Beside a robot's battery, something must keep the pack from sliding sideways. The datum is the floor's top and the plane of the stop's face, 1.5 mm from the battery; x points away from it.

- The pack weighs 6.5 kg, is 160 mm long on this side and stands 4.4 mm above the floor on foam.
- An emergency stop during diagonal travel pushes it over with up to 25 N.
- The pack is lifted straight up for exchange, so nothing may hook over it.
- From 19 mm above the floor, cables run past at x 2.5 mm.
- A resistor on the floor begins at x 29.5.
- The floor is 2 mm sheet, and its underside is open to a screwdriver.
- Dry inside the body; 200 a year.

The cables leave 2.5 mm for the upright, so a folded angle of 2 mm 5052-H32 fits where a block would not. It is laser cut, bent once and tumbled.

The upright is 45 mm high and 120 long. It overlaps the battery by about 40 mm, enough to guide the pack as it is lowered. If all 25 N act at the top edge, the bend sees 25 × 45 / (120 × 2² / 6) = 14 MPa, which is low for this alloy.

The foot points away from the battery and is 24 mm long, 5.5 mm short of the resistor. Two M5 clinch nuts sit in it, 80 mm apart, so the screws go in from under the floor and no one has to hold a nut beside the pack.

The part in CadQuery (millimetres):

```python
"""Battery stop. An angle with its face to the battery in x = 0, and its foot toward +x."""

import cadquery as cq

CLINCH_HOLE = 6.4
SHEET = 2
BEND_R = 2
CHOCK_L = 120
CHOCK_H = 45
CHOCK_FOOT = 24
CHOCK_SCREW = (15, 40)
SIDES = (-1, 1)

stop = (
    cq.Workplane("XZ", origin=(0, CHOCK_L / 2, 0))
    .polyline([
        (0, 0),
        (CHOCK_FOOT, 0),
        (CHOCK_FOOT, SHEET),
        (SHEET, SHEET),
        (SHEET, CHOCK_H),
        (0, CHOCK_H),
    ])
    .close()
    .extrude(CHOCK_L)
)
stop = stop.edges("|Y and <X and <Z").fillet(BEND_R + SHEET)
stop = stop.edges(cq.selectors.NearestToPointSelector((SHEET, 0, SHEET))).fillet(BEND_R)
stop = (
    stop.copyWorkplane(cq.Workplane("XY", origin=(0, 0, SHEET)))
    .pushPoints([(CHOCK_SCREW[0], s * CHOCK_SCREW[1]) for s in SIDES])
    .hole(CLINCH_HOLE, SHEET)
)

result = stop
```
